- This is the only control of a cat toy: a push button that also glows from two lamps under it.
- Datum: underside of the roof it rises through, on the button's axis; heights are downward.
- Roof: 1.5 thick, with a hole of 16.75.
- Switch: 3.5 mm button, its top at 7.8. The switch body, 6 x 6, starts at 13.8. It clicks at 3.5 N after 0.3 mm.
- A coil spring, 3.2 outside and 6.5 long when fitted, stands on the switch button and pushes the part up with 0.8 N. It must stay with the part during assembly.
- Two fixed posts, 3.2 wide, end at 3.2 down, 8.1 to each side and 0.9 behind the axis. They must stop the part after 2 mm of travel.
- Load: a paw of 20 N, also off centre.
- Needed: 100,000 a year.

Light has to pass and a paw has to be borne, so the material is opal polycarbonate, moulded as a hollow cap with 1.2 mm walls.

A round crown of 16.2 mm fills the hole with about 0.2 mm of play. Below the roof a 19 mm flange keeps the cap in. The flange is 1.2 mm thick, so from the roof to the posts at 3.2 mm it travels exactly 2 mm. Then the posts carry the paw, and from above the switch feels only the spring. But the posts stand in one line, and their front edge is only 0.7 mm ahead of the axis. A paw of 20 N that lands 4 mm ahead of the axis tips the cap with 20 x 3.3 = 66 N mm. The edge of the hole and the end of the stem, 13.9 mm apart, hold it, so the switch button also takes 66 / 13.9 = about 5 N sideways. The switch must be rated for that before the mould is cut.

A 6 mm stem hangs from the crown. Its 3.8 mm bore slips over the 3.5 mm switch button and guides the cap. The stem ends 2.8 mm above the switch body, so 0.8 mm is left at full travel. Three ribs in the bore seat the spring, and a 3.15 mm recess in them grips its end coil, so both go in as one.

The mould parts under the flange. The gate sits on the flange's edge, hidden by the roof.

The model, in CadQuery:

```python
"""Dome. A hollow cap of opal plastic, which the lamps light. Its stem slips over the switch's button; three ribs in it seat the spring and grip its end coil.

The origin is the centre of the crown's round, 3.5 above the roof's underside, and z points up.
DISH_Z, DOME_Z, STEM_Z, BOARD_Z and SPRING_Z are heights in the toy's own frame, whose zero lies 14 below that underside."""

import math
import cadquery as cq


def tan(degrees):
    return math.tan(math.radians(degrees))


def polar(radius, angle):
    return radius * math.cos(math.radians(angle)), radius * math.sin(math.radians(angle))


DRAFT = 0.6  # ribs, bosses and bores
WALL = 1.5
DISH_Z = 15.5
DOME_Z = 17.5
DOME_D = 16.2
DOME_WALL = 1.2
DOME_FLANGE_D = 19
DOME_FLANGE_H = 1.2
STEM_D, STEM_BORE, STEM_Z, STEM_RIB = 6, 3.8, 3, 1.1
SPRING_D = 3.2
SPRING_L = 6.5
PRESS = 0.05  # on the diameter
BOARD_Z = -3.3
SWITCH_H = 9.5


def along_z(at, d, start, end, draft=0.0):
    """A round pin along z through (x, y): d across at its start, it narrows by the draft toward its end."""
    origin = cq.Vector(*at, start)
    direction = cq.Vector(0, 0, 1 if end > start else -1)
    length = abs(end - start)
    if draft:
        pin = cq.Solid.makeCone(d / 2, d / 2 - length * tan(draft), length, origin, direction)
    else:
        pin = cq.Solid.makeCylinder(d / 2, length, origin, direction)
    return cq.Workplane(obj=pin)


DOME_FOOT = DISH_Z - WALL - DOME_FLANGE_H - DOME_Z
SPRING_Z = BOARD_Z + SWITCH_H

r, foot, seat = DOME_D / 2, DOME_FOOT, SPRING_Z + SPRING_L - DOME_Z
top, inner, end = foot + DOME_FLANGE_H, r - DOME_WALL, STEM_Z - DOME_Z

dome = (
    cq.Workplane("XZ")
    .moveTo(0, r)
    .threePointArc(polar(r, 45), (r, 0))
    .lineTo(r - top * tan(1), top)
    .lineTo(DOME_FLANGE_D / 2, top)
    .lineTo(DOME_FLANGE_D / 2, foot)
    .lineTo(inner - foot * tan(1), foot)
    .lineTo(inner, 0)
    .threePointArc(polar(inner, 45), (0, inner))
    .close()
    .revolve(360, (0, 0, 0), (0, 1, 0))
)

stem = (
    along_z((0, 0), STEM_D, end, r, -DRAFT)
    .cut(along_z((0, 0), STEM_BORE, end, r, DRAFT))
    .cut(along_z((0, 0), STEM_BORE + 0.6, end, end + 0.6, 30))
)

# a straight rib, drafted from its tip to its root
rib_length = STEM_BORE / 2 + 0.3 - 1
rib_height = r - (seat - 1)
grow = 2 * rib_height * tan(DRAFT)
rib = (
    cq.Workplane("XY", origin=(1 + rib_length / 2, 0, seat - 1))
    .rect(rib_length, STEM_RIB)
    .workplane(offset=rib_height)
    .rect(rib_length + grow, STEM_RIB + grow)
    .loft(ruled=True)
)
for angle in (90, 210, 330):
    stem = stem.union(rib.rotate((0, 0, 0), (0, 0, 1), angle))

stem = (
    stem.cut(along_z((0, 0), SPRING_D - PRESS, seat, seat - 0.5))
    .cut(along_z((0, 0), SPRING_D - PRESS, seat - 0.5, seat - 1, -20))
    .intersect(cq.Workplane("XY").sphere(inner + 0.5).union(along_z((0, 0), 2 * inner, 0, end - 1)))
)

result = dome.union(stem)
```
